The chin of a camera drone houses a landing lamp and a downward-looking flow sensor. When the drone is folded it rests partly on this chin: up to 30 N.

Datum: centre of the body's front wall at belly level; mm.

- Body wall: 88 wide at the joint; above 12 up it slopes ahead, to 2.8 ahead at 15 up. Two bosses, 9 in diameter with M4 threads, stand at ±11.5 across, 7.5 up, and project 5 ahead.
- Leads enter the body at ±32 across, 6.5 up.
- Flow sensor: 13 wide, 26 long, 6 high, centred 18 ahead; its 8.6 neck looks down.
- Lamp: 9 in diameter, faces ahead on the centre line, 7.5 up.
- Nose cover overhead: keep below 25.
- Camera's steepest line of sight, 60° down, passes 57 ahead at 39 up; stay behind it.
- Rain and grass. 2,000 a year.

This is a hollow box, open towards the body, so that the sensor can be fitted from behind; the lamp goes in from ahead. It is moulded in PA6-GF30 with 1.8 mm sides and a 4 mm front for the lamp's seat.

It reaches 42 ahead and 15 up, which keeps it behind the camera's line of sight and under the nose cover. In plan it narrows from 88 at the joint to 38 at the front.

Two long M4 screws hold it from ahead. Pillars of 7 mm run from the front to the body's bosses and take the screws' squeeze; without them it would bend the front wall. About 15.5 remains between them for the 13 mm sensor. The screw heads sink 2.5 into the face.

Roof and floor draw in by 0.6° towards the front. The sensor's 9 mm hole points down, across the draw, so it is drilled in a jig instead of needing a slide.

CAD program (FreeCAD, mm):

```python
"""Snout. The brief's datum lies at (0, -86, 35) here; x runs across, -y ahead and z up."""

import math
import FreeCAD as App
import Part
from FreeCAD import Vector

ROOT_X = 67
ROOT_Y = 78
SWEEP = 30
WALL, DRAFT, DEEP_DRAFT = 1.8, 1, 0.6
WIDEST_Y = -50
BELLY_Z, SEAM_Z = 35, 110
HALF_WIDTH = 67
TAPER = 1 / 15  # each flank draws in towards the tail
SECTION = [(38, 44), (73, 74)]  # the octagon's lower chamfer at its widest, run on past the flank
PROFILE = [(-83, 44), (-108, 70)]  # the lower slope of the nose, likewise
FACET, FACET_BEVEL = 14, 0.8  # the corner facets stand square to the arms, this far inside their roots; depth of the bevel round the front ones
SNOUT_Y, SNOUT_Z, BELLY_Y, BELLY_H = -123, 50, -86, 24  # the chin stays behind the camera's downward view
SNOUT = [(22, SNOUT_Y), (44, BELLY_Y)]
LARGE_BOSS = (9, 5, 5)
BOND_PLAY = 0.4
CHIN_T, CHIN_Z, CHIN_SCREW_X, CHIN_LAMP_D = 5, 42.5, 11.5, 9
CHIN_WALL, CHIN_SEAT = 4, SNOUT_Y - 2.5
FLOW_Y, FLOW_HOLE = -104, 9


def peg(d, start, end):
    """A round boss between two points."""
    way = Vector(*end) - Vector(*start)
    return Part.makeCylinder(d / 2, way.Length, Vector(*start), way)


def drafted(d, start, end):
    """A round boss or hole that widens by the draft from start to end."""
    way = Vector(*end) - Vector(*start)
    return Part.makeCone(d / 2, d / 2 + way.Length * DEEP_SLOPE, way.Length, Vector(*start), way)


def both(half):
    """A closed outline from its right half."""
    return [*half, *[(-x, y) for x, y in reversed(half)]]


def outline(points, level, inset=0):
    """The corners of an anticlockwise (x, y) outline at height level, drawn in by inset."""
    corners = [Vector(x, y, level) for x, y in points]
    moved = []
    for i, corner in enumerate(corners):
        before = (corner - corners[i - 1]).normalize()
        after = (corners[(i + 1) % len(corners)] - corner).normalize()
        n1, n2 = Vector(-before.y, before.x, 0), Vector(-after.y, after.x, 0)
        moved.append(corner + (n1 + n2) * (inset / (1 + n1.dot(n2))))
    return moved


def prism(corners, way):
    return Part.Face(Part.makePolygon(corners + corners[:1])).extrude(way)


def side_prism(points):
    """An outline (y, z) extruded along x, over the full width."""
    return prism([Vector(-HALF_WIDTH, y, z) for y, z in points], Vector(2 * HALF_WIDTH, 0, 0))


def span(half, middle=0):
    return middle - half, middle + half


def polar(radius, angle):
    return radius * math.cos(math.radians(angle)), radius * math.sin(math.radians(angle))


def facet_x(y, inside):
    """Half the width at y between lines that stand square to the arms, so far inside their roots."""
    c, s = polar(1, SWEEP)
    return ROOT_X + ((ROOT_Y - abs(y)) * s - inside) / c


SLOPE, DEEP_SLOPE = [math.tan(math.radians(a)) for a in (DRAFT, DEEP_DRAFT)]
FLOW = App.Placement(Vector(0, BELLY_Y, BELLY_Z), App.Rotation(Vector(1, 0, 0), -DEEP_DRAFT)) * App.Placement(
    Vector(0, FLOW_Y - BELLY_Y, WALL), App.Rotation()
)


def facet_bevel(side):
    """The stock outside the bevel between a front facet and the lower chamfer, on the right (1) or left (-1)."""
    c, s = polar(1, SWEEP)
    (x0, z0), (x1, z1) = SECTION
    rise = (x1 - x0) / (z1 - z0)
    lean = SLOPE / c
    # where the edge between facet and chamfer passes BELLY_Y
    chamfer_x = x0 - TAPER * (BELLY_Y - WIDEST_Y)
    z = (facet_x(BELLY_Y, FACET) - SEAM_Z * lean - chamfer_x + z0 * rise) / (rise - lean)
    edge = Vector(side * (chamfer_x + (z - z0) * rise), BELLY_Y, z)
    normal = Vector(side * c, -s, -SLOPE).normalize() + Vector(side, TAPER, -rise).normalize()
    stock = Part.makeBox(40, 40, 20, Vector(-20, -20, -FACET_BEVEL))
    stock.Placement = App.Placement(edge, App.Rotation(Vector(0, 0, 1), normal))
    return stock


def hull():
    """The belly and the nose of the faceted body, as far as the snout meets them."""
    back = BELLY_Y + 5
    belly = side_prism([
        (BELLY_Y, BELLY_Z),
        (BELLY_Y - BELLY_H * SLOPE, BELLY_Z + BELLY_H),
        (back, BELLY_Z + BELLY_H),
        (back, BELLY_Z),
    ])
    nose = side_prism([*PROFILE, (back, PROFILE[1][1]), (back, PROFILE[0][1])])
    for side in (1, -1):
        nose = nose.cut(facet_bevel(side))
    return belly, nose


def snout_body(front, inset=0):
    """The snout back from front, or the room so far inside it."""
    half = [(SNOUT[0][0] - 3, SNOUT_Y - CHIN_T), *SNOUT, (SNOUT[1][0], BELLY_Y + 5)]
    plan = prism(outline(both(half), BELLY_Z - 1, inset), Vector(0, 0, SNOUT_Z - BELLY_Z + 2))
    lean = inset + (BELLY_Y - front) * DEEP_SLOPE
    side = side_prism([
        (BELLY_Y, BELLY_Z + inset),
        (front, BELLY_Z + lean),
        (front, SNOUT_Z - lean),
        (BELLY_Y, SNOUT_Z - inset),
    ])
    return plan.common(side)


def snout_room():
    room = snout_body(SNOUT_Y - CHIN_T + CHIN_WALL, WALL)
    for x in span(CHIN_SCREW_X):  # pillars that take the screws' squeeze to the shell's bosses
        room = room.cut(drafted(7, (x, BELLY_Y - LARGE_BOSS[2], CHIN_Z), (x, SNOUT_Y - CHIN_T, CHIN_Z)))
    return room


def snout_moulding():
    front = SNOUT_Y - CHIN_T
    snout = snout_body(front)
    for part in (*hull(), snout_room()):
        snout = snout.cut(part)
    snout = snout.cut(drafted(CHIN_LAMP_D + BOND_PLAY, (0, front + CHIN_WALL, CHIN_Z), (0, front, CHIN_Z)))
    for x in span(CHIN_SCREW_X):
        snout = snout.cut(drafted(4.3, (x, BELLY_Y - LARGE_BOSS[2], CHIN_Z), (x, front, CHIN_Z)))
        snout = snout.cut(peg(7.6, (x, front, CHIN_Z), (x, CHIN_SEAT, CHIN_Z)))
    return snout


# the flow camera looks down through it
flow_hole = peg(FLOW_HOLE, (0, 0, -WALL - 1), (0, 0, 1)).transformed(FLOW.toMatrix())

result = snout_moulding().cut(flow_hole)
Part.show(result)
```
